Between the support arms of a sheet shear, small pieces would tip into the gap; this part fills much of that gap with a smooth surface at sheet level, 30 mm above the deck. It lies on two bearers, each 50 mm wide and 357 mm apart, which run from 71.5 to 481.5 mm in front of the cutting edge, are cut in height to suit, and have M4 threads at 151.5 and 401.5 mm. The bed plate begins 41 mm in front of the edge, and the arms' flanks stand 375 and 345 mm from the middle between the bearers. Sheets with sharp edges slide over it all day, an operator may lean on it with 800 N, and 120 are needed a year.

Sliding sheets would soon scrape paint off, so the plate is bare stainless 304, laser cut and folded down on all four sides.

- **3 mm thick:** an M4 countersunk head needs 2.5 mm, so it sits flush; in 2 mm sheet it would break through. With 800 N midway between the bearers, spread over the plate's depth, bending is 800 x 307 / 4 / 680 = 90 N/mm².
- **Folded edges:** they stiffen the rim and give it an outer radius of 6 mm, over which a sheet's edge rides up instead of catching. They end 1 mm above the deck, so the plate rests on its bearers and can't rock on a flange.
- **536 x 453 mm:** this covers both bearers, and leaves 9 mm to the bed plate and at least 77 mm to the arms.

The four screw holes are symmetrical, so one plate serves both sides of the table.

The part in build123d (millimetres):

```python
"""Outer table plate, drawn upside down: sheets slide on the face at z = 0, and the folded edges point to +z.

The origin is the middle of that face, 276.5 in front of the cutting edge and midway between the bearers.
"""

from math import cos, radians, sin, tan
from build123d import *

PX = (1, 0, 0)
PZ = (0, 0, 1)
ORIGIN = (0, 0, 0)
CUT = Mode.SUBTRACT


def polar(radius, angle):
    return radius * cos(radians(angle)), radius * sin(radians(angle))


def spaced(count, pitch):
    return [(k - (count - 1) / 2) * pitch for k in range(count)]


CLEAR = {3: 3.4, 4: 4.5, 5: 5.5, 6: 6.6, 8: 9, 10: 11, 12: 13.5}
TABLE_Z = 920
DECK_Z = 890
OUTER_PLATE_SIZE = (536, 453)
OUTER_PLATE_T = 3
BEARER_X, BEARER_HOLES = spaced(2, 357), spaced(2, 250)


def at(place, way=PZ, across=None):
    """A place whose z points that way."""
    return Location(Plane(origin=place, x_dir=across, z_dir=way))


def row(places, way=PZ, across=None):
    return [at(place, way, across) for place in places]


def bar(x0, x1, y0, y1, z0, z1, mode=Mode.ADD, frame=Pos()):
    with Locations(frame * Pos((x0 + x1) / 2, (y0 + y1) / 2, (z0 + z1) / 2)):
        Box(abs(x1 - x0), abs(y1 - y0), abs(z1 - z0), mode=mode)


def boss(d, length, places=(ORIGIN,), way=PZ, mode=Mode.ADD):
    with Locations(*row(places, way)):
        Cylinder(d / 2, length, align=(Align.CENTER, Align.CENTER, Align.MIN), mode=mode)


def drill(d, depth, places=(ORIGIN,), way=PZ):
    boss(d, depth, places, way, CUT)


def countersink(m, depth, places, way, below=0):
    """Clearance holes for ISO 10642 screws, whose heads lie so far below the face."""
    drill(CLEAR[m], depth, places, way)
    with Locations(*row(places, way)):
        Cone(1.12 * m + below, m / 2, 0.62 * m + below, align=(Align.CENTER, Align.CENTER, Align.MIN), mode=CUT)


def outline(plane, corners):
    """A sketch through corners (u, v) or (u, v, radius)."""
    with BuildSketch(plane) as sketch:
        with BuildLine():
            Polyline(*[corner[:2] for corner in corners], close=True)
        make_face()
        for u, v, radius in (corner for corner in corners if len(corner) == 3):
            fillet(sketch.vertices().sort_by_distance((u, v, 0))[0], radius)
    return sketch.sketch


def along_x(corners, x0, x1, mode=Mode.ADD):
    extrude(outline(Plane.YZ.offset(x0), corners), x1 - x0, dir=PX, mode=mode)


def folded(path, t, r):
    """The section of a sheet that lies to the left of path, bent at its corners (u, v) with the inner radius r, or at (u, v, radius)."""
    path, inner = [Vector(*corner[:2]) for corner in path], [(*corner, r)[2] for corner in path]
    ways = [(b - a).normalized() for a, b in zip(path, path[1:])]
    near, far = [], []
    for corner, r, before, after in zip(path, inner, ways[:1] + ways, ways + ways[-1:]):
        other = corner + Vector(PZ).cross(before + after) * (t / (1 + before.dot(after)))
        radii = ((), ()) if before == after else ((r + t,), (r,)) if before.cross(after).Z > 0 else ((r,), (r + t,))
        near.append((corner.X, corner.Y, *radii[0]))
        far.append((other.X, other.Y, *radii[1]))
    return near + far[::-1]


def pan(w, h, depth, t, angle=90):
    """A sheet w x h on z = 0 whose four edges are folded up to depth, with relieved corners."""
    out, up = polar(1, angle)
    setback, leg = 2 * t * tan(radians(angle / 2)), (depth - t * out) / up
    bar(setback - w / 2, w / 2 - setback, setback - h / 2, h / 2 - setback, 0, t)
    for reach, run, turns in ((h / 2, w / 2 - setback, (0, 180)), (w / 2, h / 2 - setback, (90, 270))):
        with BuildPart(mode=Mode.PRIVATE) as flange:
            along_x(folded([(reach - setback - t, 0), (reach, 0), (reach + leg * out, leg * up)], t, t), -run, run)
            inside = Plane((0, reach - setback + t * up, 2 * t - t * out), PX, (0, -up, out))
            root, rim = run + t * up - 0.2, run + t * up - 0.2 + (leg - setback) * out
            extrude(outline(inside, [(-root, 0), (root, 0), (rim, leg - setback), (-rim, leg - setback)]), t, dir=-inside.z_dir)
        with Locations(*[Rot(0, 0, a) for a in turns]):
            add(flange.part)


with BuildPart() as p:
    pan(*OUTER_PLATE_SIZE, TABLE_Z - DECK_Z - 1, OUTER_PLATE_T)
    countersink(4, OUTER_PLATE_T, [(x, y, 0) for x in BEARER_X for y in BEARER_HOLES], PZ)

result = p.part
```
